- Lets the light of a navigation lamp out through the underside of a drone's arm, and keeps dirt out.
- Datum: z = 0 on the inner face of the arm's cover, at the middle of its window.
- Window: 7.2 x 2.2 mm with 1 mm corner radii, through a wall 1.2 mm thick.
- Lamp module: 9.2 x 3.4 mm, lit face down at z = 1, carried by this part.
- The arm is 9 mm wide inside, across the window's short side.
- Nothing may stand out below the wall.
- Outdoors, dry, 0 to 40 °C; no load beyond the lamp's 0.1 g.
- 80,000 a year, four to an aircraft.

Clear polycarbonate passes the light and takes knocks on the arm's underside. At 80,000 a year it is moulded.

The lens is a stepped block. Its lower step, 7 x 2 mm, fills the window with 0.1 mm of play a side and is 1.2 mm deep, so it ends flush with the outside. The upper step, 9.2 x 3.6 mm and 1 mm thick, rests on the wall round the window. It stops the lens from falling through, gives a rim for glue and carries the lamp on its flat top. The mould parts at that top face, so the light's way through has no seam.

CAD program (CadQuery, mm):

```python
"""Lamp lens."""

import cadquery as cq

WALL = 1.2
LAMP_HALF = 4.6

lens = (
    cq.Workplane("XY")
    .box(2 * LAMP_HALF, 3.6, 1, centered=(True, True, False))
    .edges("|Z")
    .fillet(0.6)
)
stem = (
    cq.Workplane("XY", origin=(0, 0, -WALL))
    .box(7, 2, WALL, centered=(True, True, False))
    .edges("|Z")
    .fillet(0.9)
)

result = lens.union(stem)
```
